A 3 ml syringe lies flat above a baseboard and swings a toy arm. It sits in a small holder that yaws on one screw, and this is the holder's lower plate.

The datum is the yaw axis, with x towards the nozzle. The yaw screw is a 2.5 mm tapping screw that comes up through the board and a pad, and must grip here. The barrel's axis runs along x, 6.8 mm above the plate. Its finger flange, 11.2 mm wide and 1.6 mm thick, stands upright at x = -6 and reaches 2.4 mm below the plate's upper face. At x = 5.5 a plate 2.5 mm thick stands across the barrel, with a tab 5 mm wide that passes down through this part. Two long 2.5 mm tapping screws come down from the upper plate at x = 2.8, y = ±7.5.

The ram pushes with up to 26 N and pulls with about 5 N, half of it on this plate. The syringe must not roll.

The flange does the holding. A slit of 1.9 x 11.5 mm takes its lower edge, carries 13 N of the ram's force and, by its width, keeps the syringe from rolling. About 3 mm of wood stays behind the slit, and the plate's 16.5 mm width leaves 2.5 mm at each end.

A slot of 2.75 x 5.25 mm lets the cross plate's tab through with 0.25 mm of play. The long screws would break out of the plate's sides, so each has a round ear of 3.5 mm radius. They bite 1.8 mm pilot holes here, which fixes the plate's height without bending it.

The yaw screw bites a third hole, also 1.8 mm, on the axis between slit and slot. It turns with the holder, and the board's hole is the bearing.

The plate is 20 mm long, laser-cut from 2.5 mm plywood, the depth that the flange needs.

The model, in FreeCAD:

```python
"""Holder bottom."""

import FreeCAD as App
import Part
from FreeCAD import Vector

PLY = 2.5  # laser-grade basswood plywood; it varies by 0.2, and the slots are cut to each batch as measured
FIT = 0.25  # play of a tab that screws hold in its slot
SLOT = PLY + FIT
TAB = 5
SLIT, SLIT_PLAY = 1.9, 0.3  # takes a syringe's flange, thumb disc or rib, and keys it by its width
PILOT = 1.8
RAM = dict(outer=10.4, bore=9, length=56, flange=(18.4, 11.2), thumb=11.1, rib=7.4, neck=5, piston=6, ml=3)
HOLDER_L = 20
HOLDER_W = 16.5
HOLDER_FLANGE = 6
HOLDER_RING = 5.5
HOLDER_SCREW_X, HOLDER_SCREW_Y, HOLDER_EAR_R = 2.8, 7.5, 3.5
RAM_FLANGE_SLOT = RAM["flange"][1] + SLIT_PLAY


def block(x, length, width):
    """A block as thick as the plywood, centred on (x, 0)."""
    return Part.makeBox(length, width, PLY, Vector(x - length / 2, -width / 2, 0))


def holder_plate():
    """The two long screws bite both plates, and keep them on the cross plate's shoulders without bending them."""
    screws = [Vector(HOLDER_SCREW_X, -HOLDER_SCREW_Y, 0), Vector(HOLDER_SCREW_X, HOLDER_SCREW_Y, 0)]
    plate = block(0, HOLDER_L, HOLDER_W)
    plate = plate.multiFuse([Part.makeCylinder(HOLDER_EAR_R, PLY, p) for p in screws]).removeSplitter()
    for p in screws:
        plate = plate.cut(Part.makeCylinder(PILOT / 2, PLY, p))
    plate = plate.cut(block(-HOLDER_FLANGE, SLIT, RAM_FLANGE_SLOT))
    return plate.cut(block(HOLDER_RING, SLOT, TAB + FIT))


bottom = holder_plate()
bottom = bottom.cut(Part.makeCylinder(PILOT / 2, PLY))  # for the pivot screw

result = bottom.removeSplitter()
Part.show(result)
```
